This is the outer arm of a palletizing robot, with 25 kg hanging from a wrist 910 mm ahead of the elbow. From the elbow axis and the arm's centre plane, it mates on the near side with a reducer case (150 mm body, 183 mm flange seating 22 mm out, twelve M8 threads on 168 mm) and on the far side with a servo (110 mm spigot, four M8 on 145 mm); the wrist's 30 mm shaft runs in two 32006 bearings, 55 mm outside, between faces 93 mm apart. M36 cable glands enter the far side at 185 and 700 mm, and M16 outlets at 590 and 620 mm; a buffer 120 mm below the elbow, 47 to 67 mm to the near side, must catch the arm 75° below level, and another, 36 mm along the arm and 14 to 48 mm to the near side, strikes its top at 175 mm with 10 kN. It must be light and keep out dust; 300 a year.

The blow is the heaviest load: 10 kN at 175 mm is resisted by the mass at the tip, about 10 × 175/910 = 1.9 kN there. A closed box suits that and hides the cables, so the arm is A356, sand-cast round two cores.

The beam tapers from 170 x 90 mm to 81 x 80 mm with a 7 mm wall. At 400 mm, 1.9 kN × 510 mm on a section modulus of about 75 cm³ gives 13 MPa, so along the beam casting and stiffness set the wall, not strength. Under the upper buffer strength does: about 8 kN of the blow falls on the top wall's free span of 76 mm, some 12 mm from the side wall. Taken as a clamped strip 36 + 2 × 12 = 60 mm wide, it bends with 8 × 12 × (64/76)² = 68 N m, which on 60 × 7²/6 = 490 mm³ is about 140 MPa. A356 yields at about 165 MPa, and only when hardened to T6, so the casting needs that treatment and no less than 7 mm there.

The 202 mm root holds reducer and motor seats on one axis; the twelve case screws pass through it from the motor's side. The tip is 86 mm wide and bored for both bearings, with a circlip groove for each. Elbow and wrist seats are cut in one set-up, to keep them parallel.

A lug on the root meets the lower buffer. The core is held through the gland openings and a third one at 470 mm, which a plug closes.

The model, in CadQuery:

```python
"""Forearm: x runs ahead from the elbow axis, y up, and z from the centre plane to the near side."""

import math
import cadquery as cq

FLIP = cq.Location((0, 0, 0), (1, 0, 0), 180)


class Seat:
    """A machined bore, and the levels at which it starts and ends."""

    def __init__(self, d, mouth, floor):
        self.d, self.mouth, self.floor = d, mouth, floor


def polar(r, angle, centre=(0, 0)):
    return centre[0] + r * math.cos(math.radians(angle)), centre[1] + r * math.sin(math.radians(angle))


def ring_of(r, count, start=0, centre=(0, 0)):
    return [polar(r, start + 360 * k / count, centre) for k in range(count)]


FOREARM_LENGTH = 910
DRAFT = 1.2
STOCK = 2.5
LEAD = 0.8  # lead-in chamfer of seats
PRESS = 0.04
LUG_WIDTH, LUG_THICK = 11, 8
PITCH = {3: 0.5, 4: 0.7, 5: 0.8, 6: 1, 8: 1.25, 10: 1.5, 12: 1.75, 16: 1, 18: 1, 20: 1, 36: 2}
TAP_DRILL = {3: 2.5, 4: 3.3, 5: 4.2, 6: 5, 8: 6.8, 10: 8.5, 12: 10.2, 16: 15, 36: 34}
CLEARANCE = {3: 3.4, 4: 4.5, 5: 5.5, 6: 6.6, 8: 9, 10: 11, 12: 13.5}
COUNTERBORE = {5: 9.5, 6: 11, 8: 14, 10: 17.5, 12: 19}
O_CORD = 2
O_GROOVE_DEPTH = 1.5
FACE_GROOVE = 3
GAUGE_HOLE = (4, 6)  # diameter and depth; at the elbow's zero a gauge with two pins joins this hole to one in the neighbour
TICK, TICK_DEPTH, TICK_LENGTH = 3, 0.6, 8  # zero marks


def drill_depth(d, depth):
    """Full-diameter depth of the hole under a thread."""
    return abs(depth) + math.ceil(2 * PITCH[d])


SERVO_PILOT, SERVO_CIRCLE, SERVO_BOLT, SERVO_FACE_RING = 110, 145, 8, 116
GEAR_LENGTH, GEAR_CARRIER, GEAR_BODY = 66, 122, 150
GEAR_FLANGE, GEAR_FLANGE_TO = 183, 38
GEAR_CASE_R, GEAR_CASE_BOLT = 84, 8
CASE_INSET = (6, 8)  # the case is shorter than the carrier by so much in front and behind
OUTPUT_DEPTH = 60  # from the centre plane to the reducer's output face
CASE_END = GEAR_LENGTH - CASE_INSET[1]

PIVOT_OUTSIDE, PIVOT_WIDTH, PIVOT_SPACER, PIVOT_GROOVE = 55, 17, 7, 58
CLIP = 2
CLIP_PLAY = 0.15
CLIP_GROOVE = CLIP + CLIP_PLAY
COUPLING_THREAD = 16
STOP_BLOCK_DEPTH = 64
GREASE_THREAD, GREASE_TAP = 8, 13
FOREARM_ROWS = [(60, 85, 45), (145, 75, 45), (230, 67, 44.5), (315, 60, 44), (400, 54, 43), (485, 49.5, 42), (570, 45.5, 41),
                (655, 43, 40.5), (740, 41.5, 40), (825, 40.5, 40), (FOREARM_LENGTH, 40.5, 40)]  # station, half depth, half width
FOREARM_CORNER = 13
FOREARM_WALL, FOREARM_HOLLOW = 7, (112, 860)
ROOT_R, ROOT_FRONT, J3_MOTOR_FACE = 101, 50, -46
TIP_R, TIP_HALF = 41.5, 43
ROOT_FIN = [(-52, 80), (-12, 90), (-20, 127, 4), (-53, 116, 20)]
ROOT_PAD = [(-15, 70), (62, 70), (62, 103, 4), (-15, 103, 4)]
ROOT_SILL, ROOT_SILL_HALF = ((86, -76), (36, 12), 2), 38
ROOT_STOP = [(103, -19, 4), (126, -22, 4), (130, 0, 90), (126, 22, 4), (103, 19, 4), (106, 0, 80)]
MARK_AT, MARK_FLAT, MARK_CORNER, MARK_LEVEL = 104, (32, 22), 7, STOP_BLOCK_DEPTH - 1  # the zero mark lies in a milled flat, open toward the elbow
FOREARM_PADS = [(176, 77, 14), (396, 59, 16), (688, 50, 22), (793, 44.5, 20), (878, 43.5, 12)]  # station, top, length
J3_RECESS = Seat(GEAR_FLANGE + 1, ROOT_FRONT, OUTPUT_DEPTH - GEAR_FLANGE_TO)
J3_SEAT = Seat(GEAR_BODY, J3_RECESS.floor, OUTPUT_DEPTH - CASE_END - 2)
J3_ROOM = Seat(GEAR_CARRIER + 6, J3_SEAT.floor, OUTPUT_DEPTH - GEAR_LENGTH - 4)
J3_MOTOR_PILOT = Seat(SERVO_PILOT, J3_MOTOR_FACE, J3_ROOM.floor + 1)
J3_CASE_BOLTS = ring_of(GEAR_CASE_R, 12)
J3_CASE_SPOT = Seat(COUNTERBORE[GEAR_CASE_BOLT], J3_MOTOR_FACE, -20)
J3_MOTOR_TAP, J3_MOTOR_BOLTS = (SERVO_BOLT, J3_MOTOR_FACE, 20), ring_of(SERVO_CIRCLE / 2, 4, 45)
J3_GREASE_DEPTH, J3_GREASE_ANGLE = -30, 285
TIP_SEAT = Seat(PIVOT_OUTSIDE - PRESS, TIP_HALF, -TIP_HALF - 1)
FOREARM_PORTS, PORT_D, PORT_CORE = [(185, -44), (470, -41), (700, -39.5)], 36, 30  # station and face; threads to DIN 89280
TOOL_OUTLETS, TOOL_OUTLET_FACE, OUTLET_SPOT = [(590, 13), (620, -13)], -40, 24  # signals and air
PORT_SPOT = 48
TWIN_CLAMP = (24, 36, 22)
TWIN_SCREW = 6
ELBOW_CLAMP_AT, ELBOW_CLAMP_FACE, ELBOW_CLAMP_TILT = (131, 0), -50, 30  # for the clamp of the motor's leads, whose mouth looks down and back
FOREARM_LUGS = [(176, 77.3, 90), (793, 44.8, 90), (250, -67, -90), (793, -42, -90)]  # where a casting's clamping lug is cut off, and the way it points
SHAFT_FACE = -46
TIP_CLIP = -SHAFT_FACE - PIVOT_SPACER - PIVOT_WIDTH - CLIP / 2
TIP_GROOVE = TIP_CLIP + CLIP_PLAY / 2  # the cups push the clips inward


def level(z):
    return cq.Workplane("XY", origin=(0, 0, z))


def outline(plane, corners, inset=0.0):
    """A closed wire through corners (x, y) or (x, y, radius), moved inward by inset."""
    points = [cq.Vector(c[0], c[1]) for c in corners]
    hand = math.copysign(1, sum(a.cross(b).z for a, b in zip(points, points[1:] + points[:1])))
    bends = []
    for k, (point, corner) in enumerate(zip(points, corners)):
        come, go = (point - points[k - 1]).normalized(), (points[(k + 1) % len(points)] - point).normalized()
        turn = math.atan2(come.cross(go).z, come.dot(go))
        point = point + cq.Vector(-come.y - go.y, come.x + go.x) * (hand * inset / (1 + come.dot(go)))
        radius = corner[2] - inset * hand * math.copysign(1, turn) if len(corner) > 2 else 0
        reach, rise = radius * math.tan(abs(turn) / 2), radius * (1 / math.cos(turn / 2) - 1)
        bends.append((point - come * reach, point + (go - come).normalized() * rise, point + go * reach) if radius else (point,))
    path = plane.moveTo(bends[0][0].x, bends[0][0].y)
    for bend, following in zip(bends, bends[1:] + bends[:1]):
        if len(bend) > 1:
            path = path.threePointArc((bend[1].x, bend[1].y), (bend[2].x, bend[2].y))
        path = path.lineTo(following[0].x, following[0].y)
    return path.close()


def oblong(centre, size, radius, angle=0):
    """The corners of a rectangle with round corners."""
    c, s = math.cos(math.radians(angle)), math.sin(math.radians(angle))
    spots = [(x * size[0] / 2, y * size[1] / 2) for x, y in ((-1, -1), (1, -1), (1, 1), (-1, 1))]
    return [(centre[0] + x * c - y * s, centre[1] + x * s + y * c, radius)[:3 if radius else 2] for x, y in spots]


def slab(corners, low, high, parting, edge=0.0, draft=DRAFT):
    """A cast plate, drafted away from its parting, with round edges on the faces that lie off it."""
    lean = math.tan(math.radians(draft))
    wires = [outline(level(z), corners, abs(z - parting) * lean).val() for z in sorted({low, parting, high})]
    solid = cq.Workplane(obj=cq.Solid.makeLoft(wires, True))
    if not edge:
        return solid
    ends = [side for side, z in (("<Z", low), (">Z", high)) if z != parting]
    return solid.faces(" or ".join(ends)).edges().fillet(edge)


def turned(profile):
    """A solid about Z from its half section: corners (r, z) or (r, z, radius)."""
    return outline(cq.Workplane("XZ"), profile).revolve(360, (0, 0, 0), (0, 1, 0))


def boss(r, low, high, parting, edge=0.0, draft=DRAFT):
    """A round cast boss, drafted away from its parting."""
    rim = [(r - abs(z - parting) * math.tan(math.radians(draft)), z, edge)[:3 if edge and z != parting else 2] for z in sorted({low, parting, high})]
    return turned([(0, low), *rim, (0, high)])


def rod(d, a, b):
    return level(a).circle(d / 2).extrude(b - a)


def prism(corners, a, b):
    return outline(level(a), corners).extrude(b - a)


def seat(s):
    """What a bore with a lead-in takes away."""
    way = math.copysign(1, s.floor - s.mouth)
    return turned([(0, s.mouth), (s.d / 2 + LEAD, s.mouth), (s.d / 2, s.mouth + way * LEAD), (s.d / 2, s.floor), (0, s.floor)])


def spot(s, above=6):
    """What a spot face or plain counterbore takes away."""
    return rod(s.d, s.mouth - math.copysign(above, s.floor - s.mouth), s.floor)


def drilled(d, mouth, depth):
    """A blind hole with its drill point; a positive depth runs toward +z."""
    return turned([(0, mouth), (d / 2, mouth), (d / 2, mouth + depth), (0, mouth + depth + math.copysign(0.3 * d, depth))])


def tapped(d, mouth, depth):
    """A blind thread at its major diameter, and the tap drill's hole under it."""
    return rod(d, mouth, mouth + depth).union(drilled(TAP_DRILL[d], mouth, math.copysign(drill_depth(d, depth), depth)))


def placed(shape, spots=((0, 0),), frame=cq.Location()):
    """The shape, once at each spot of the frame."""
    return cq.Workplane().newObject([shape.val().moved(frame * cq.Location((x, y, 0))) for x, y in spots])


def radial(r, angle, z):
    """A frame on a round wall, with z pointing out of it."""
    return cq.Location((0, 0, 0), (0, 0, 1), angle) * cq.Location((r, 0, z), (0, 1, 0), 90)


def grease_way(length, drill=TAP_DRILL[GREASE_THREAD]):
    """A thread and the passage behind it."""
    return rod(GREASE_THREAD, 1, -GREASE_TAP).union(drilled(drill, 0, -length))


def face_groove(ring, face, way):
    """For the O-ring that keeps the grease from the joint of a reducer's carrier or of a motor's flange."""
    middle = ring + O_CORD
    return level(face).circle((middle + FACE_GROOVE) / 2).circle((middle - FACE_GROOVE) / 2).extrude(way * O_GROOVE_DEPTH)


def clip_groove(d, z, width):
    return rod(d, z - width / 2, z + width / 2)


def lug_stubs(lugs, parting):
    """What stays of the clamping lugs: a flat a little proud of the wall."""
    root = slab(oblong((0, 0), (12, LUG_WIDTH), 0), parting - LUG_THICK / 2, parting + LUG_THICK / 2, parting)
    stub = root.intersect(prism(oblong((-10, 0), (20, 30), 0), parting - 10, parting + 10))
    return cq.Workplane().newObject([stub.val().moved(cq.Location((x, y, 0), (0, 0, 1), angle)) for x, y, angle in lugs])


def box_section(plane, half, back, front, parting, corner, wall=0.0):
    """An arm's cross-section, across by depth, drafted from its parting."""
    lean = math.tan(math.radians(DRAFT))
    side = [(half - (parting - back) * lean, back, corner), (half, parting), (half - (front - parting) * lean, front, corner)]
    side = [side[0], side[2]] if wall else side
    return outline(plane, side + [(-c[0], *c[1:]) for c in side[::-1]], wall)


def reducer_room(recess, pilot, room, motor):
    """The core of a reducer's housing, with stock on its seats and a print at each end."""
    r = [s.d / 2 - STOCK for s in (recess, pilot, motor)]
    return turned([(0, motor.mouth - 30), (r[2] - 2, motor.mouth - 30), (r[2], motor.mouth), (r[2], room.floor), (room.d / 2, room.floor, 2), (room.d / 2, pilot.floor + STOCK),
                   (r[1], pilot.floor + STOCK), (r[1], recess.floor + STOCK), (r[0], recess.floor + STOCK), (r[0], recess.mouth), (r[0] - 2, recess.mouth + 30), (0, recess.mouth + 30)])


def forearm_loft(wall=0.0):
    sections = [box_section(cq.Workplane("YZ", origin=(x, 0, 0)), deep, -wide, wide, 0, FOREARM_CORNER, wall).val() for x, deep, wide in FOREARM_ROWS]
    return cq.Workplane(obj=cq.Solid.makeLoft(sections))


def forearm_body():
    clamp_size = (TWIN_CLAMP[1] + 4, TWIN_CLAMP[0] + 4)
    body = (
        forearm_loft()
        .union(boss(ROOT_R, J3_MOTOR_FACE - STOCK, ROOT_FRONT + STOCK, 0))
        .union(boss(TIP_R, -TIP_HALF, TIP_HALF, 0, edge=2).translate((FOREARM_LENGTH, 0, 0)))
        .union(slab(ROOT_FIN, -10, 42, 0, edge=2))
        .union(slab(ROOT_PAD, -25, 25, 0, edge=2))
        .union(slab(oblong(*ROOT_SILL), -ROOT_SILL_HALF, ROOT_SILL_HALF, 0))
        .union(slab(ROOT_STOP, 40, STOP_BLOCK_DEPTH, 40, edge=2, draft=3))
        .union(slab(oblong(ELBOW_CLAMP_AT, clamp_size, 4, -ELBOW_CLAMP_TILT), ELBOW_CLAMP_FACE, ELBOW_CLAMP_FACE + 7, ELBOW_CLAMP_FACE + 7, draft=5))
    )
    for x, top, length in FOREARM_PADS:
        body = body.union(slab(oblong((x, top - 6), (length + 4, 12), 3), -8, 8, 0, edge=2))
    return body


def forearm_rooms():
    """The beam's hollow with its three prints, and the elbow's gear room."""
    ends = prism(oblong((sum(FOREARM_HOLLOW) / 2, 0), (FOREARM_HOLLOW[1] - FOREARM_HOLLOW[0], 300), 0), -100, 100)
    hollow = forearm_loft(FOREARM_WALL).intersect(ends)
    for x, face in FOREARM_PORTS:
        hollow = hollow.union(boss(PORT_CORE / 2, face - 25, face + 12, face + 12).translate((x, 0, 0)))
    return hollow, reducer_room(J3_RECESS, J3_SEAT, J3_ROOM, J3_MOTOR_PILOT)


FOREARM_GREASE = radial(ROOT_R - 0.4, J3_GREASE_ANGLE, J3_GREASE_DEPTH), ROOT_R - SERVO_PILOT / 2 + 2
FOREARM_GAUGE = radial(ROOT_R, 180, 0)


def port_spot(face):
    return Seat(PORT_SPOT, face - 1, face)


tip = [(FOREARM_LENGTH, 0)]
forearm = forearm_body().union(lug_stubs(FOREARM_LUGS, 0))
for room in forearm_rooms():
    forearm = forearm.cut(room)
forearm = forearm.cut(rod(2 * ROOT_R + 1, ROOT_FRONT, ROOT_FRONT + 5)).cut(rod(2 * ROOT_R + 1, J3_MOTOR_FACE, J3_MOTOR_FACE - 5))
for bore in (J3_RECESS, J3_SEAT, J3_MOTOR_PILOT):
    forearm = forearm.cut(seat(bore))
case_hole = rod(CLEARANCE[GEAR_CASE_BOLT], J3_MOTOR_FACE, J3_RECESS.floor).union(spot(J3_CASE_SPOT))
forearm = (
    forearm.cut(placed(case_hole, J3_CASE_BOLTS))
    .cut(face_groove(SERVO_FACE_RING, J3_MOTOR_FACE, 1))
    .cut(placed(tapped(*J3_MOTOR_TAP), J3_MOTOR_BOLTS))
)
tip_bore = seat(TIP_SEAT).union(clip_groove(PIVOT_GROOVE, TIP_GROOVE, CLIP_GROOVE))
for frame in (cq.Location(), FLIP):
    forearm = forearm.cut(placed(tip_bore, tip, frame))
for x, face in FOREARM_PORTS:
    forearm = forearm.cut(placed(spot(port_spot(face)).union(rod(PORT_D, face, face + FOREARM_WALL + 2)), [(x, 0)]))
outlet = rod(OUTLET_SPOT, TOOL_OUTLET_FACE - 5, TOOL_OUTLET_FACE).union(rod(COUPLING_THREAD, TOOL_OUTLET_FACE, TOOL_OUTLET_FACE + 12))
forearm = (
    forearm.cut(placed(outlet, TOOL_OUTLETS))
    .cut(placed(rod(TWIN_SCREW, ELBOW_CLAMP_FACE, ELBOW_CLAMP_FACE + FOREARM_WALL + 7), [ELBOW_CLAMP_AT]))
    .cut(placed(grease_way(FOREARM_GREASE[1]), frame=FOREARM_GREASE[0]))
    .cut(placed(drilled(GAUGE_HOLE[0], 1, -GAUGE_HOLE[1] - 1), frame=FOREARM_GAUGE))
    .cut(prism(oblong((MARK_AT, 0), MARK_FLAT, MARK_CORNER), MARK_LEVEL, STOP_BLOCK_DEPTH))
    .cut(cq.Workplane("XY", origin=(MARK_AT, 0, MARK_LEVEL)).slot2D(2 * TICK_LENGTH, TICK).extrude(-TICK_DEPTH))
)

result = forearm
```
